- Top, rear and floor of a robot's connector box, in one with each other.
- It fits between two side walls 294 mm apart, whose front corners are bent with a 3 mm inside radius.
- Measured from the front wall, the top runs 145.5 mm back and the floor 235.5 mm. The box is 285 mm high.
- Datum for the rear: its top edge, at mid-width. A connector panel 292 mm wide is sealed onto it by M5 screws at 0 and ±132 mm across, 15 and 280 mm down the slope, and at ±132 mm, 147.5 mm down.
- With the panel off, a straight driver must reach screws in the front wall: up to 96 mm off centre, and from 33 to 246 mm below the top.
- IP65, hosed down.
- 400 a year.

Three walls from one strip need only two bends and leave no joint where the top turns down into the rear. I use 3 mm DC01, laser cut and bent with 3 mm inside radius, then powder coated after welding. The given depths set the rear wall at 17.5° from upright.

The window in it is 242 x 243 mm. Seen level from behind, it opens from 25 to 256 mm below the top and 121 mm to each side, so every screw in the front wall can be reached straight on. About 25 mm of rim remains beside it for the panel's gasket.

Eight 8 mm holes in the rim take blind clinch nuts, so the screws do not open a way for water. Small 3 mm bevels at the front corners clear the bends of the side walls.

The model, in build123d:

```python
"""Box back. x points to the front and z up. The origin is the robot's: the rear's top edge, at mid-width, lies at (-500, 0, 330), and the front wall's inner face at x = -354.5."""

import math
from typing import NamedTuple
from build123d import *

PITCH = {3: 0.5, 4: 0.7, 5: 0.8, 6: 1, 8: 1.25, 10: 1.5, 12: 1.75, 14: 1, 16: 2, 18: 1.5, 24: 2}
TOWER_BACK = -350
BOX_HALF, BOX_BOTTOM, BOX_TOP, BOX_SHEET = 150, 45, 330, 3
BOX_DEEP_BELOW = 240
BOX_DEEP_ABOVE = 150
GASKET_THICK = 1.5
CLINCH = {4: 6.4, 5: 8}  # holes for blind self-clinching nuts


def oblong(u0, u1, v0, v1, radius=0):
    return [(u0, v0, radius), (u1, v0, radius), (u1, v1, radius), (u0, v1, radius)]


def level(z, x=0, y=0):
    return Plane((x, y, z), x_dir=(1, 0, 0), z_dir=(0, 0, 1))


def side(right=0, x=0, z=0):
    """A plane that looks to the robot's right: its u is x and its v is z."""
    return Plane((x, -right, z), x_dir=(1, 0, 0), z_dir=(0, -1, 0))


def at(plane, u, v, w=0):
    return Plane(plane.from_local_coords((u, v, w)), x_dir=plane.x_dir, z_dir=plane.z_dir)


def outline(shape, grow=0.0):
    """A sketch: a circle of that radius, or a polygon of corners (u, v) and rounded corners (u, v, radius), grown all round."""
    if not isinstance(shape, list):
        return Face(Wire.make_circle(shape + grow))
    points = [Vector(c[0], c[1]) for c in shape]
    hand = math.copysign(1, sum(points[k - 1].cross(p).Z for k, p in enumerate(points)))
    bends = []
    for k, p in enumerate(points):
        a, b = (points[k - 1] - p).normalized(), (points[(k + 1) % len(points)] - p).normalized()
        half, middle, convex = math.acos(a.dot(b)) / 2, (a + b).normalized(), hand * math.copysign(1, b.cross(a).Z)
        p = p - middle * (convex * grow / math.sin(half))
        r = shape[k][2] + convex * grow if len(shape[k]) > 2 and shape[k][2] else 0
        bends.append([p + a * (r / math.tan(half)), p + middle * (r / math.sin(half) - r), p + b * (r / math.tan(half))] if r > 0 else [p])
    edges = []
    for k, bend in enumerate(bends):
        if (bends[k - 1][-1] - bend[0]).length > 1e-6:
            edges.append(Edge.make_line(bends[k - 1][-1], bend[0]))
        if len(bend) > 1:
            edges.append(Edge.make_three_point_arc(*bend))
    return Face(Wire(edges))


def pad(plane, shape, start, end, mode=Mode.ADD):
    return extrude(plane.offset(start) * outline(shape), amount=end - start, dir=plane.z_dir, mode=mode)


def pocket(plane, shape, start, end):
    return pad(plane, shape, start, end, Mode.SUBTRACT)


def spin(profile, plane=Plane.XY, mode=Mode.ADD):
    """Revolves corners (radius, height) about the plane's normal."""
    through = Plane(plane.origin, x_dir=plane.x_dir, z_dir=-plane.y_dir)
    return revolve(through * outline(list(profile)), Axis(plane.origin, plane.z_dir), mode=mode)


class Holes(NamedTuple):
    """A pattern of holes in a face whose normal points out of the metal."""
    face: Plane
    spots: list
    d: float
    depth: float
    kind: str = "drilled"  # or reamed, tapped (blind), tapped through, flat
    sink: tuple = None  # a counterbore's diameter and depth
    fine: float = None  # a fine thread's pitch

    @property
    def pitch(self):
        return self.fine or PITCH[self.d]

    @property
    def core(self):
        return round(self.d - self.pitch, 1) if "tapped" in self.kind else self.d

    @property
    def drilled(self):
        return self.depth + 2.5 * self.pitch if self.kind == "tapped" else self.depth

    def seats(self, frame, lift=0):
        """Where the heads of its screws bear."""
        return [frame * self.face.location * Pos(u, v, lift - (self.sink[1] if self.sink else 0)) for u, v in self.spots]


def drill(*patterns):
    for h in patterns:
        profile = [(0, 0), (h.sink[0] / 2, 0), (h.sink[0] / 2, -h.sink[1]), (h.d / 2, -h.sink[1])] if h.sink else [(0, 0), (h.d / 2, 0)]
        profile += [(h.d / 2, -h.depth)]
        if h.kind == "tapped":
            profile += [(h.core / 2, -h.depth), (h.core / 2, -h.drilled), (0, -h.drilled - h.core / 2 / math.tan(math.radians(59)))]
        else:
            profile += [(0, -h.depth)]
        hole = spin(profile, mode=Mode.PRIVATE).solid()
        add([hole.moved(at(h.face, u, v).location) for u, v in h.spots], mode=Mode.SUBTRACT)


def strip(points, thickness, radius):
    """The section of a bent sheet, from the corners of its outside; it bends to the left."""
    normals = [Vector(a[1] - b[1], b[0] - a[0]).normalized() for a, b in zip(points, points[1:])]
    shifts = [normals[0], *((a + b) / (1 + a.dot(b)) for a, b in zip(normals, normals[1:])), normals[-1]]
    bent = [0 < k < len(points) - 1 for k in range(len(points))]
    return [(*p, (radius + thickness) * b) for p, b in zip(points, bent)] + [(p[0] + s.X * thickness, p[1] + s.Y * thickness, radius * b) for p, s, b in zip(points, shifts, bent)][::-1]


BOX_FRONT = TOWER_BACK - GASKET_THICK
BOX_PATH = [(BOX_FRONT - BOX_SHEET, BOX_TOP), (TOWER_BACK - BOX_DEEP_ABOVE, BOX_TOP), (TOWER_BACK - BOX_DEEP_BELOW, BOX_BOTTOM), (BOX_FRONT - BOX_SHEET, BOX_BOTTOM)]
BOX_SLOPE = Vector(BOX_DEEP_BELOW - BOX_DEEP_ABOVE, 0, BOX_TOP - BOX_BOTTOM)
BOX_BACK = Plane((BOX_PATH[1][0], 0, BOX_TOP), x_dir=(0, -1, 0), z_dir=(-BOX_SLOPE.Z, 0, BOX_SLOPE.X))
BACK_WINDOW = oblong(-121, 121, -269, -26, 10)
PANEL_SPOTS = [(u, v) for u in (-132, 0, 132) for v in (-15, -147.5, -280) if u or v != -147.5]
BACK_NUT_HOLES = Holes(BOX_BACK, PANEL_SPOTS, CLINCH[5], BOX_SHEET)
BACK_HALF = BOX_HALF - BOX_SHEET

with BuildPart() as back:
    pad(side(), strip(BOX_PATH, BOX_SHEET, BOX_SHEET), -BACK_HALF, BACK_HALF)
    for s in (1, -1):  # clear of the bends at the side walls' front corners
        pocket(level(0, BOX_PATH[0][0], s * BACK_HALF), [(0, 0), (-BOX_SHEET, 0), (0, -s * BOX_SHEET)], BOX_BOTTOM, BOX_TOP)
    pocket(BOX_BACK, BACK_WINDOW, -BOX_SHEET, 0)
    drill(BACK_NUT_HOLES)

result = back.part
```
